A seated operator works our bench robot from a control panel along the front of its base. Please design the panel's body, 200 a year. Measure x from the middle, y rearward from the base's front face and z up from the bench.

The base is 716 mm wide with its deck at z = 110. Behind you is a crossbar with its face at y = 0, from z = 65.5 to 97.3, with 4.5 mm holes at x = ±100 and ±260, z = 90; screws come through from the rear. The bottom panel meets you at z = 20 and is screwed up into you at the same x, y = −33. Keep behind y = −65.

Four 16 mm push buttons go at x = ±35 and ±163, and a 22 mm stop button with a 28 mm collar at x = 316. They reach 30 and 37 mm behind the panel, and their leads must be reachable from the rear. Flat caps will close both ends with M3 screws. Expect a slap of 100 N on the stop button.

The section is the same over 716 mm, so I extrude it in 6063, saw it and drill it in a jig. A bent sheet could take the outline but not the threads at its ends.

The button face slopes at 38° and is 48 mm long, which turns the buttons up towards a seated operator and leaves room for the 28 mm collar of the stop button. Below it the front drops to z = 48 and steps back 10 mm to a plinth. The profile is open at the rear, so it needs no hollow die, and nuts and leads are reached from behind.

Walls are 3 mm. The rear flange and the foot are 6 mm thick, so the M4 screws need no nuts. The underside of the nose is also 6 mm thick and takes one of the three M3 threads in each end. Beside the stop button's 22.5 mm hole, a 100 N slap gives 1200 N mm / 40 mm³ = 30 MPa.

CAD program (build123d, mm):

```python
"""Console."""

import math
from functools import cache
from build123d import *

def pm(half, middle=0):
    """Two places, one to each side of a middle."""
    return (middle - half, middle + half)


PITCH = {2.5: 0.45, 3: 0.5, 4: 0.7, 5: 0.8, 6: 1, 8: 1.25}
BASE_HALF = 358
BASE_Z = 20
DECK_Z = 110
CONSOLE_TOP, CONSOLE_NOSE, CONSOLE_CHIN_Z, PLINTH_Y = (-16, DECK_Z), (-54, 80), 48, -44
CONSOLE_WALL, CONSOLE_LIP = 3, 6
CONSOLE_SLOPE = math.degrees(math.atan2(CONSOLE_TOP[1] - CONSOLE_NOSE[1], CONSOLE_TOP[0] - CONSOLE_NOSE[0]))
CONSOLE_PORTS = ((-3, 101), (-48, 51), (-39, 23))
CONSOLE_SCREWS_X, CONSOLE_SCREW_Z, PLINTH_SCREW_Y = (-260, -100, 100, 260), 90, -33
BUTTONS_X, STOP_X, BUTTON_D, STOP_D = (-163, -35, 35, 163), 316, 16, 22
UP, DOWN, FRONT, REAR, RIGHT, LEFT = (0, 0, 1), (0, 0, -1), (0, -1, 0), (0, 1, 0), (1, 0, 0), (-1, 0, 0)
FACING = {UP: (0, 0, 0), DOWN: (180, 0, 0), FRONT: (90, 0, 0), REAR: (-90, 0, 0), RIGHT: (0, 90, 0), LEFT: (0, -90, 0)}
CUT = Mode.SUBTRACT
HANGING = (Align.CENTER, Align.CENTER, Align.MAX)


def seats(way, x=0, y=0, z=0):
    """Seats that face one way, at every combination of the given x, y and z."""
    xs, ys, zs = (v if isinstance(v, (tuple, list, range)) else (v,) for v in (x, y, z))
    return [Location((a, b, c), FACING[way]) for a in xs for b in ys for c in zs]


def within(frames, places):
    return [frame * place for frame in frames for place in places]


def raised(places, by):
    return within(places, [Pos(0, 0, by)])


def drill(places, d, depth, lead_in=0, point=False):
    with Locations(*places):
        Cylinder(d / 2, depth, align=HANGING, mode=CUT)
        if lead_in:
            Cone(d / 2, d / 2 + lead_in, lead_in, align=HANGING, mode=CUT)
    if point:
        with Locations(*raised(places, -depth)):
            Cone(0, d / 2, 0.3 * d, align=HANGING, mode=CUT)


def tap(places, m, depth):
    """Blind threads, with the core hole two pitches deeper."""
    drill(places, m, depth)
    drill(places, m - PITCH[m], depth + 2 * PITCH[m], point=True)


def outline(corners, radius=0):
    """A polygon; a third number at a corner is its own radius."""
    points = [c[:2] for c in corners]
    turning = sum(a[0] * b[1] - b[0] * a[1] for a, b in zip(points, points[1:] + points[:1]))
    with BuildSketch() as sketch:
        Polygon(*(points if turning > 0 else points[::-1]), align=None)
        for corner in corners:
            if r := (corner[2] if len(corner) > 2 else radius):
                fillet(sketch.vertices().sort_by_distance((*corner[:2], 0))[0], r)
    return sketch.sketch


def along_x(sketch, x, mode=Mode.ADD):
    """Extrudes a sketch in (y, z)."""
    extrude(Plane.YZ.offset(min(x)) * sketch, abs(x[1] - x[0]), dir=RIGHT, mode=mode)


SLOPE = Location((0, (CONSOLE_TOP[0] + CONSOLE_NOSE[0]) / 2, (CONSOLE_TOP[1] + CONSOLE_NOSE[1]) / 2), (CONSOLE_SLOPE, 0, 0))
CONSOLE_OUTSIDE = [(0, DECK_Z), (*CONSOLE_TOP, 2), (*CONSOLE_NOSE, 2), (CONSOLE_NOSE[0], CONSOLE_CHIN_Z, 1), (PLINTH_Y, CONSOLE_CHIN_Z, 1), (PLINTH_Y, BASE_Z, 1)]


@cache
def make_console():
    mitre = CONSOLE_WALL * math.tan(math.radians(CONSOLE_SLOPE / 2)), CONSOLE_WALL * math.tan(math.radians(45 - CONSOLE_SLOPE / 2))
    nose, plinth, lip_end, flange_end = CONSOLE_NOSE[0] + CONSOLE_WALL, PLINTH_Y + CONSOLE_WALL, PLINTH_SCREW_Y + 6, CONSOLE_SCREW_Z - 6
    inside = [(lip_end, BASE_Z), (lip_end, BASE_Z + CONSOLE_LIP), (plinth, BASE_Z + CONSOLE_LIP), (plinth, CONSOLE_CHIN_Z + CONSOLE_LIP),
              (nose, CONSOLE_CHIN_Z + CONSOLE_LIP), (nose, CONSOLE_NOSE[1] - mitre[1]), (CONSOLE_TOP[0] + mitre[0], DECK_Z - CONSOLE_WALL),
              (-CONSOLE_LIP, DECK_Z - CONSOLE_WALL), (-CONSOLE_LIP, flange_end), (0, flange_end)]
    with BuildPart() as console:
        along_x(outline(CONSOLE_OUTSIDE + inside, 0.6), pm(BASE_HALF))
        drill(within([SLOPE], seats(UP, BUTTONS_X)), BUTTON_D + 0.5, CONSOLE_WALL + 0.1)
        drill(within([SLOPE], seats(UP, STOP_X)), STOP_D + 0.5, CONSOLE_WALL + 0.1)
        drill(seats(REAR, CONSOLE_SCREWS_X, 0, CONSOLE_SCREW_Z) + seats(DOWN, CONSOLE_SCREWS_X, PLINTH_SCREW_Y, BASE_Z), 4, CONSOLE_LIP)
        for y, z in CONSOLE_PORTS:
            tap(seats(LEFT, -BASE_HALF, y, z) + seats(RIGHT, BASE_HALF, y, z), 3, 7.5)
    return console.part


result = make_console()
```
